Two coils in a small refrigeration unit are laced with copper tubes whose open ends all come out on one side. We need the piece that leads refrigerant from one open end into the next. There are five such links in the evaporator and four in the condenser: 27,000 pieces a year for 3,000 units.

The open ends are plain 7 mm tube with a 0.4 mm wall, so 6.2 mm inside, cut square. Any two that are to be linked lie 21 mm apart between centres, whether side by side in a row or diagonally from row to row. Allow for joints 10 mm deep, brazed by torch. In the tighter coil 19 mm is free beyond the open ends.

Pressure reaches 24 bar in the condenser and 12 bar in the evaporator. The joints must stay tight for the life of the unit.

Since every pair of ends is 21 mm apart, one U serves all nine places in both coils, and I size it for the condenser's 24 bar.

It is bent from soft copper tube of 6 mm outside diameter, which slips into the 6.2 mm ends as they are. Nobody has to bell them, and 0.1 mm all round is left for the brazing alloy to creep into.

Each leg is 12 mm long. Ten millimetres go into the joint, and 2 mm stay outside so that the curve does not begin in the socket, where it would spoil the even gap. The radius is 10.5 mm, half the distance between the ends, and the piece stands 15.5 mm beyond them, inside the 19 mm allowed.

With a 0.5 mm wall the hoop stress is 2.4 MPa x 5 / (2 x 0.5) = 12 MPa. Outside the bend, where the wall stretches to about 0.4 mm, it is some 15 MPa, while annealed copper yields at 35 MPa or more.

CAD program (build123d, mm):

```python
"""Return bend."""

from build123d import *

TUBE_PITCH = 21
PIPE = 6
PIPE_WALL = 0.5
SOCKET = 10
BEND_LEG = SOCKET + 2
d = PIPE
wall = PIPE_WALL
leg = BEND_LEG

r = TUBE_PITCH / 2
with BuildPart() as part:
    with BuildLine():
        Line((0, -r), (leg, -r))
        ThreePointArc((leg, -r), (leg + r, 0), (leg, r))
        Line((leg, r), (0, r))
    with BuildSketch(Plane.YZ), Locations((-r, 0)):
        Circle(d / 2)
        Circle(d / 2 - wall, mode=Mode.SUBTRACT)
    sweep()

result = part.part
```
